- Fixed foot of a welding robot arm. It carries the swing reducer; cables enter at the rear and rise through its middle.
- Datum: swing axis, underside z = 0, rear = −y.
- Below: four M16 on a 260 mm square; 12 mm pins at (140, 98) and (−140, −98).
- Reducer: 222 mm flange seated at z = 150, 182 mm body reaching down to z = 126, twelve M8 on a 204 mm circle, the first on +x. Its grease outlet is in the side of the body at z = 136, 18° from +x toward the rear.
- Socket panel, 290 × 166 mm, on y = −305: M5 screws at x = 0 and ±136, z = 21 and 169.
- Stop block, 70 × 18 × 9.3 mm, with a 9 mm urethane pad at each end: middle at (0, −174), under a plate at z = 160. A nose, 36 mm wide at the root, reaches in to 115 mm from the swing axis, and a pin on the turning arm strikes it. The block takes 12 kN sideways.
- Limit switch on top, at z = 184: M4 screws at (0, −208) and (0, −240).
- Loads: 1,960 N m tilting, 1,470 N m about the axis.
- A fitter must reach the cables under the reducer.
- 300 a year.

The base has to join a round reducer, a flat panel and a square bolt pattern around one open cable room. That is a cored casting, and 300 a year suits sand moulds. It stands still, so weight does no harm, and I take grey iron for stiffness and sound threads.

A tapered drum, 274 mm at the foot, carries the reducer straight down into a 320 mm square foot 24 mm thick. A box behind it holds the cables. Most walls are 8 to 9 mm. Tilting pulls 1,960 / (2 × 0.26) = 3.8 kN on each of two anchors.

The underside is relieved by a cored cross, so only four corner pads bear and the foot cannot rock on its middle. The stop block lies in a slot milled 9.5 mm deep, so its 12 kN goes into iron and not into the small screws of the plate. A 250 × 130 mm window opens the rear, and a 110 × 82 mm hatch in the side reaches the drum. Milling comes from four sides; the grease outlet is drilled and tapped from a fifth, 18° off the hatch side.

CAD program (CadQuery, mm):

```python
"""Base."""

import math
import cadquery as cq

DRAFT = 1.5
STOCK = 3  # on cast faces that are machined
LEAD_IN = 0.5
PITCH = {3: 0.5, 4: 0.7, 5: 0.8, 6: 1, 8: 1.25, 10: 1.5, 12: 1.75, 16: 2}
CLEAR = {3: 3.4, 4: 4.5, 5: 5.5, 6: 6.6, 8: 9, 10: 11, 12: 13.5, 16: 18.5}
PLUG, PLUG_PITCH, PLUG_LENGTH = 16, 1.5, 8  # grease plugs, DIN 906
BASE_PIN = {"d": 12}
BASE_SIDE, BASE_FOOT, BASE_WALL = 320, 24, 8
ANCHOR_SQUARE, ANCHOR_SEAT = 260, 22
BASE_DOWELS = [(140, 98), (-140, -98)]  # a round pin places the base, and a diamond pin clocks it
LOCATING_FACE_Y = 112
DRUM_D, DRUM_TOP, DRUM_CEILING, DRUM_DRAFT = 274, 150, 126, 4
BOX_HALF, BOX_FRONT, BOX_BACK, BOX_TOP, BOX_LIFT = 150, -200, -305, 184, 6
NECK_HALF, NECK_FRONT, NECK_TOP = 72, -140, 148
STOP_PAD, STOP_ARC = (104, 52, -170, 160), 153  # width, depth, y, top; its front is hollowed round the swing axis
STOP_SLOT_Y, STOP_SLOT_DEPTH, STOP_TRAVEL = -174, 9.5, 3  # the stop block lies under the plate between two buffers
STOP_BAR, STOP_NOSE, S_BUFFER_SIZE = (70, 18, 9.3), (36, 12, 115), (9, 14, 9)  # the nose: wide at its root and its tip, and the radius that it reaches
DRUM_BOSSES = [(x, -120) for x in (-66, 66)]
EARTH_FACE, EARTH_POINTS = -260, [(104, 132 - 28 * k) for k in range(4)]  # inside the box, one for each conductor: the supply's, and those of the arm's three large motors
FLOOR_D, FLOOR_Z, FLOOR_SCREWS = 282, 6, 270  # a smooth plate shuts the drum under the loom
HATCH_X, HATCH_WIDTH, HATCH_HEIGHT, HATCH_Z = 160, 146, 116, 60
REAR_WINDOW, REAR_Z = (250, 130), 95
RATING_X, RATING_AT, RATING_SIZE = 151, (-251, 68), (94, 56)
SCALE_X, SCALE_Z = 132, 138
S_CYCLO = {"body": 182, "case_bolts": 204, "case_count": 12}
AXES = {"X": cq.Vector(1, 0, 0), "Y": cq.Vector(0, 1, 0), "Z": cq.Vector(0, 0, 1)}


def polar(radius, angle, centre=(0, 0)):
    return centre[0] + radius * math.cos(math.radians(angle)), centre[1] + radius * math.sin(math.radians(angle))


def circle_of(d, count, first=0, centre=(0, 0)):
    return [polar(d / 2, first + 360 * k / count, centre) for k in range(count)]


def corners_of(width, height, centre=(0, 0)):
    return [(centre[0] + i * width / 2, centre[1] + j * height / 2) for i, j in ((1, 1), (-1, 1), (-1, -1), (1, -1))]


def across(axis, level):
    """The sketch plane square to an axis; its coordinates are the other two, in the order x, y, z."""
    return cq.Plane.named({"X": "YZ", "Y": "XZ", "Z": "XY"}[axis], AXES[axis] * level)


def on(way, level, points=((0, 0),)):
    """A plane at each point of the face that lies at that level and looks that way."""
    base = across(way[1], level)
    normal = AXES[way[1]] * (1 if way[0] == "+" else -1)
    return [cq.Plane(base.toWorldCoords(p), base.xDir, normal) for p in points]


def lifted(plane, distance):
    """The plane moved along its normal."""
    return cq.Plane(plane.origin + plane.zDir * distance, plane.xDir, plane.zDir)


def outline(points):
    """A polygon; a third number rounds that corner."""
    sketch = cq.Sketch().polygon([p[:2] for p in points + points[:1]])
    for x, y, radius in (p for p in points if len(p) > 2):
        sketch = sketch.reset().vertices(cq.selectors.NearestToPointSelector((x, y, 0))).fillet(radius)
    return sketch.reset()


def disc(d):
    return cq.Sketch().circle(d / 2)


def oblong(width, height, radius=0, centre=(0, 0)):
    sketch = cq.Sketch().push([centre]).rect(width, height).reset()
    return sketch.vertices().fillet(radius).reset() if radius else sketch


def between(u, v, radius=0):
    """The rectangle from u[0] to u[1] and from v[0] to v[1]."""
    return oblong(abs(u[1] - u[0]), abs(v[1] - v[0]), radius, (sum(u) / 2, sum(v) / 2))


def prism(sketch, axis, start, end, draft=0, edge=0):
    """A sketch extruded along an axis, with draft, and with its top edge rounded."""
    plane = across(axis, start)
    solid = cq.Workplane(plane).placeSketch(sketch).extrude((end - start) * plane.zDir.dot(AXES[axis]), taper=draft)
    return solid.faces(">Z").edges().fillet(edge) if edge else solid


def spun(profile):
    """A profile of (radius, level) revolved about the Z axis."""
    return cq.Workplane("XZ").placeSketch(outline(profile)).revolve(360, (0, 0, 0), (0, 1, 0))


def blend(body, feature, radius):
    """Adds a feature and fillets the seams that it leaves, with the largest radius up to the one given that fits."""
    joined = body.union(feature)
    edges = cq.Compound.makeCompound(joined.edges().vals())
    seams = edges.cut(*body.edges().vals(), *feature.edges().vals()).Edges()
    for size in (radius, radius * 0.6, radius * 0.35):
        try:
            rounded = joined.newObject(seams).fillet(size).clean()
        except Exception:
            continue
        if rounded.val().isValid():
            return rounded
    return joined


class Cut:
    def __init__(self, kind, name, at, size, depth, rough=0):
        self.kind, self.name, self.at = kind, name, at
        self.size, self.depth, self.rough = size, depth, rough


def faced(name, way, level, size, centre=(0, 0), stock=2 * STOCK):
    """An open face, finished at that level."""
    return Cut("face", name, [lifted(p, stock) for p in on(way, level, [centre])], size, stock)


def pocket(name, way, level, size, centres=((0, 0),), stock=2 * STOCK):
    """A floor of (width, height, corner radius), finished at that level."""
    return Cut("pocket", name, [lifted(p, stock) for p in on(way, level, centres)], size, stock)


def bored(name, at, d, depth):
    return Cut("bore", name, at, d, depth)


def ringed(name, at, island, d, depth):
    """A ring cut round a spigot."""
    return Cut("ring", name, at, d, depth, island)


def drilled(name, at, d, depth):
    return Cut("drill", name, at, d, depth)


def sunk(name, at, d, depth):
    return Cut("sink", name, at, d, depth)


def reamed(name, at, d, depth, run_out=1):
    return Cut("ream", name, at, d, depth, run_out)


def tapped(name, at, d, depth, pitch=None):
    return Cut("tap", name, at, (d, pitch or PITCH[d]), depth)


def plugged(name, at, depth):
    return tapped(name, at, PLUG, depth, PLUG_PITCH)


def pilot_hole(cut):
    """Diameter and full depth of the hole that is drilled for a cut."""
    if cut.kind == "tap":
        return round(cut.size[0] - cut.size[1] + 0.01, 1), cut.depth + 2 * cut.size[1]
    return (cut.size - (0.2 if cut.size < 13 else 0.5), cut.depth + cut.rough) if cut.kind == "ream" else (cut.size, cut.depth)


def cutter(cut):
    """What one cut takes away, below z = 0."""
    if cut.kind in ("face", "pocket"):
        return prism(oblong(*cut.size), "Z", 0, -cut.depth)
    if cut.kind == "ring":
        return cq.Workplane("XY").circle(cut.size / 2).circle(cut.rough / 2).extrude(-cut.depth)
    if cut.kind == "sink":
        return cq.Workplane("XY").circle(cut.size / 2).extrude(-cut.depth)
    r = (cut.size[0] if cut.kind == "tap" else cut.size) / 2
    if cut.kind == "bore":
        return spun([(0, 0), (r + LEAD_IN, 0), (r, -LEAD_IN), (r, -cut.depth), (0, -cut.depth)])
    d, depth = pilot_hole(cut)
    step = [(d / 2, -level) for level in sorted({cut.depth, depth})] if d < 2 * r else []
    return spun([(0, 0), (r, 0), (r, -cut.depth), *step, (0, -depth - 0.3 * d)])


def machine(body, cuts):
    tools = [tool.moved(cq.Location(p)) for cut in cuts for tool in cutter(cut).vals() for p in cut.at]
    return body.cut(cq.Workplane("XY").newObject(tools))


SWITCH_BOLTS = (-50, -18)
S_SWITCH_NOSE = -190
ANCHORS = corners_of(ANCHOR_SQUARE, ANCHOR_SQUARE)
HATCH_BOLTS = corners_of(HATCH_WIDTH - 16, HATCH_HEIGHT - 18, (0, HATCH_Z))
REAR_BOLTS = [(x, REAR_Z + z) for x in (-136, 0, 136) for z in (-74, 74)]
RATING_BOLTS = corners_of(RATING_SIZE[0] - 10, RATING_SIZE[1] - 10, RATING_AT)
STOP_BOLTS = corners_of(STOP_PAD[0] - 20, 32, (0, STOP_SLOT_Y + 1))
HOOD_BOLTS = [(x, BOX_BACK + 18) for x in (-125, 125)]
SWITCH_GUARD_BACK, SWITCH_GUARD_SPAN, SWITCH_GUARD_REACH = -270, 40, 15
SWITCH_GUARD_BOLTS = [(x * SWITCH_GUARD_SPAN / 2, SWITCH_GUARD_BACK - SWITCH_GUARD_REACH) for x in (-1, 1)]
SCALE_BOLTS = [(y, SCALE_Z) for y in (-8, 8)]
GROMMET_AT, BASE_POST_AT = (0, -259), (-62, -176)
BASE_PLUG = cq.Plane(cq.Vector(*polar(126, -18), 136), cq.Vector(0, 0, 1), cq.Vector(*polar(1, -18), 0))  # the plug gives way to the reducer's grease outlet
BASE_CUTS = [
    faced("Foot", "-Z", 0, (BASE_SIDE + 20, BASE_SIDE + 20), stock=7),
    faced("Box top", "+Z", BOX_TOP, (2 * BOX_HALF, 116), (0, (BOX_FRONT + BOX_BACK) / 2), STOCK + 1),
    ringed("Reducer face", on("+Z", DRUM_TOP + STOCK + 1), S_CYCLO["body"] - 30, DRUM_D - 14, STOCK + 1),
    bored("Reducer seat", on("+Z", DRUM_TOP), S_CYCLO["body"], DRUM_TOP - DRUM_CEILING + 1),
    tapped("Reducer", on("+Z", DRUM_TOP, circle_of(S_CYCLO["case_bolts"], S_CYCLO["case_count"])), 8, DRUM_TOP - DRUM_CEILING + 3),
    pocket("Stop pad", "+Z", STOP_PAD[3], (STOP_PAD[0] + 30, STOP_PAD[1] + 8, 10), [(0, STOP_PAD[2])], STOCK + 1),
    tapped("Stop plate", on("+Z", STOP_PAD[3], STOP_BOLTS), 5, 11),
    pocket("Stop slot", "+Z", STOP_PAD[3] - STOP_SLOT_DEPTH, (STOP_BAR[0] + 2 * S_BUFFER_SIZE[0], STOP_BAR[1] + 0.2, 5), [(0, STOP_SLOT_Y)], STOP_SLOT_DEPTH),
    pocket("Stop gate", "+Z", STOP_PAD[3] - STOP_SLOT_DEPTH, (STOP_NOSE[0] + 2 * STOP_TRAVEL + 4, 40, 5), [(0, STOP_SLOT_Y + 18)], STOP_SLOT_DEPTH),
    tapped("Spare bosses", on("+Z", DRUM_TOP, DRUM_BOSSES), 8, 14),
    tapped("Hood", on("+Z", BOX_TOP, HOOD_BOLTS), 6, 12),
    tapped("Switch guard", on("+Z", BOX_TOP, SWITCH_GUARD_BOLTS), 4, 11),
    tapped("Switch", on("+Z", BOX_TOP, [(0, S_SWITCH_NOSE + y) for y in SWITCH_BOLTS]), 4, 11),
    drilled("Grommet", on("+Z", BOX_TOP, [GROMMET_AT]), 12, 11),
    sunk("Anchor seats", on("+Z", BASE_FOOT + 4, ANCHORS), 32, BASE_FOOT + 4 - ANCHOR_SEAT),
    drilled("Anchors", on("+Z", BASE_FOOT, ANCHORS), CLEAR[16], BASE_FOOT + STOCK + 1),
    reamed("Dowels", on("-Z", 0, BASE_DOWELS), BASE_PIN["d"], BASE_FOOT + 3),
    ringed("Floor seat", on("-Z", 0), DRUM_D - 40, FLOOR_D + 2, FLOOR_Z),
    tapped("Floor", on("-Z", FLOOR_Z, circle_of(FLOOR_SCREWS, 4, 45)), 4, 9),
    drilled("Tie post", on("-Z", BOX_LIFT, [BASE_POST_AT]), CLEAR[5], BASE_WALL + 1),
    faced("Hatch face", "+X", HATCH_X, (BASE_SIDE, 130), (0, HATCH_Z)),
    pocket("Locating face", "+X", BASE_SIDE / 2 - 1, (44, 56, 10), [(LOCATING_FACE_Y, BASE_FOOT / 2)], 2),
    tapped("Hatch", on("+X", HATCH_X, HATCH_BOLTS), 5, 10),
    pocket("Rating pad", "+X", RATING_X, (122, 80, 10), [RATING_AT]),
    tapped("Rating plate", on("+X", RATING_X, RATING_BOLTS), 3, 7),
    pocket("Scale pad", "+X", SCALE_X, (52, 34, 7), [(0, SCALE_Z + 4)]),
    tapped("Scale", on("+X", SCALE_X, SCALE_BOLTS), 4, 8),
    faced("Rear face", "-Y", BOX_BACK, (BASE_SIDE + 10, BOX_TOP + 6), (0, REAR_Z), 8),
    tapped("Connector plate", on("-Y", BOX_BACK, REAR_BOLTS), 5, 10),
    sunk("Earth seats", on("-Y", EARTH_FACE - 2, EARTH_POINTS), 22, 2),
    tapped("Earth points", on("-Y", EARTH_FACE, EARTH_POINTS), 5, 11),
    plugged("Grease outlet", [lifted(BASE_PLUG, PLUG_LENGTH)], 20),
    drilled("Grease way", [BASE_PLUG], 9, 40),
]


def neck_plan(inset):
    half = [(BOX_HALF - 2 - 2 * inset, BOX_FRONT - 30), (BOX_HALF - 2 - 2 * inset, BOX_FRONT - 2, 16), (NECK_HALF - inset, NECK_FRONT - inset, 20), (NECK_HALF - inset, -60)]
    return outline(half + [(-p[0], *p[1:]) for p in half[::-1]])


def stop_pad_plan():
    plan = oblong(STOP_PAD[0], STOP_PAD[1] + 4, 0, (0, STOP_PAD[2] + 2))
    return plan.circle(STOP_ARC, mode="s").reset().vertices().fillet(4).reset()


def base_outside():
    base = prism(disc(DRUM_D), "Z", -STOCK, DRUM_TOP + STOCK, DRUM_DRAFT, 10)
    base = blend(base, prism(neck_plan(0), "Z", -STOCK, NECK_TOP, 1, 10), 8)
    base = blend(base, prism(between((60, HATCH_X + 5), (-HATCH_WIDTH / 2 - 4, HATCH_WIDTH / 2 + 4), 7), "Z", -STOCK, 124, 1, 4), 8)
    base = base.union(prism(between((-BOX_HALF, BOX_HALF), (BOX_BACK - 5, BOX_FRONT), 12), "Z", -STOCK, BOX_TOP + STOCK, 1, 8))
    base = blend(base, prism(oblong(BASE_SIDE, BASE_SIDE, 16), "Z", -STOCK, BASE_FOOT, DRAFT, 4), 6)
    base = base.union(prism(between((2 - BASE_SIDE / 2, BASE_SIDE / 2 - 2), (BOX_BACK - 3, -ANCHOR_SQUARE / 2), 8), "Z", -STOCK, BASE_FOOT, DRAFT, 4))  # ledge along the box
    for x, y in DRUM_BOSSES:
        boss = spun([(0, DRUM_TOP - 42), (14, DRUM_TOP - 24, 12), (13, DRUM_TOP, 2), (0, DRUM_TOP)])
        base = base.union(boss.translate((x, y, 0)))
    return (
        base.union(prism(stop_pad_plan(), "Z", NECK_TOP - 12, STOP_PAD[3] + STOCK, DRAFT))
        .union(prism(oblong(30, RATING_SIZE[0] + 4, 4, (RATING_X - 11, RATING_AT[0])), "Z", -STOCK, 100, 1, 2))
        .union(prism(between((100, SCALE_X + STOCK), (-16, 16), 4), "Z", 110, DRUM_TOP - 1, DRAFT))
    )


def base_room():
    floor = BOX_LIFT + BASE_WALL
    room = (
        prism(disc(DRUM_D - 2 * BASE_WALL - 2), "Z", -STOCK, DRUM_CEILING, DRUM_DRAFT, 10)
        .union(prism(disc(S_CYCLO["body"] - 2 * STOCK), "Z", DRUM_CEILING - 5, DRUM_TOP + 8))
        .union(prism(neck_plan(BASE_WALL + 1), "Z", floor, NECK_TOP - BASE_WALL - 16, 1, 6))
        .union(prism(between((BASE_WALL - BOX_HALF, BOX_HALF - BASE_WALL), (BOX_BACK + 14, BOX_FRONT - BASE_WALL - 4), 12), "Z", floor, BOX_TOP - BASE_WALL, 1, 6))
        .cut(prism(between((EARTH_POINTS[0][0] - 8, BOX_HALF), (EARTH_FACE - 2, EARTH_FACE + 15), 2), "Z", floor, EARTH_POINTS[0][1] + 14))  # earth boss
        .union(prism(oblong(*REAR_WINDOW, 14, (0, REAR_Z)), "Y", BOX_BACK + 20, BOX_BACK - 10))
        .union(prism(oblong(HATCH_WIDTH - 36, HATCH_HEIGHT - 34, 12, (0, HATCH_Z + 4)), "X", 60, HATCH_X + 10))
        .union(prism(between((-BOX_HALF - 12, BOX_HALF + 12), (BOX_BACK - 10, -BASE_SIDE / 2 + 2)), "Z", -STOCK, BOX_LIFT))
    )
    for size in ((BASE_SIDE + 14, 110), (110, BASE_SIDE + 4)):  # four corner pads are left
        room = room.union(prism(oblong(*size), "Z", -STOCK, 2))
    return room


base = base_outside().cut(base_room())
result = machine(base, BASE_CUTS)
```
